An empty exoskeleton suit of 48 kg hangs indoors from two eye bolts, and this piece joins one of them to the suit's shoulder beam; if the hoist pulls unevenly, one eye takes the whole 471 N, straight up. The beam is a vertical aluminium plate, 10 mm thick, with two through M5 threads one above the other, 20 mm apart. Measured from the lower thread, a plastic cover over the beam reaches 58.5 mm up on the same centre line and leaves a slot 22 mm wide and 24 mm deep from the beam's face; the eye bolt, M6 with a 13 mm thread and a 20 mm collar, must seat above that cover with its axis upright. Four are needed a year.

The block has to carry a vertical thread past the cover while lying flat on the beam. I mill it from 6061-T6 bar, 20 × 20 mm and 74 mm tall. It fits the 22 mm slot. Seen from behind the suit, its corners are rounded by 2 mm, so the collar sits on a flat 16 mm wide.

The lower screw sits 10 mm from the bottom, so the seat is 64 mm above it and 5.5 mm above the cover's edge. The M6 thread is 16 mm deep for the bolt's 13 mm.

The bolt's axis stands 10 mm off the beam, so 471 N tips the block with 4.7 N m. Over the 20 mm between the screws that is about 236 N, little for an M5. Counterbores 8 mm deep sink the screw heads and leave 12 mm under them, so an M5 × 20 reaches 8 mm into the beam.

The model, in CadQuery:

```python
"""Eye block. Y runs up from its bottom end, which lies 10 mm below the beam's lower thread; z = 0 is the face on the beam."""

import cadquery as cq

PITCH = {3: 0.5, 4: 0.7, 5: 0.8, 6: 1, 8: 1.25}
TAP_DRILL = {3: 2.5, 4: 3.3, 5: 4.2, 6: 5, 8: 6.8}
CLEAR = {3: 3.4, 4: 4.5, 5: 5.5, 6: 6.6, 8: 9}
COUNTERBORE = {3: (6, 3.2), 4: (8, 4.4), 5: (10, 5.4), 6: (11, 6.4), 8: (14, 8.4)}
EYE_BLOCK = (20, 74, 20)
EYE_SCREWS = (10, 30)


def tapped(body, m, depth, face, origin):
    """Blind tapped holes; the drill goes two and a half pitches deeper."""
    return (
        body.faces(face).workplane(origin=origin)
        .hole(m, depth)
        .faces(face).workplane(origin=origin)
        .hole(TAP_DRILL[m], depth + 2.5 * PITCH[m])
    )


w, h, t = EYE_BLOCK
block = (
    cq.Workplane("XY")
    .box(w, h, t, centered=(True, False, False))
    .edges("|Z").fillet(2)
    .faces(">Z").workplane(origin=(0, 0, t))
    .pushPoints([(0, y) for y in EYE_SCREWS])
    .cboreHole(CLEAR[5], COUNTERBORE[5][0], 8)
)
block = tapped(block, 6, 16, ">Y", (0, h, t / 2))

result = block
```
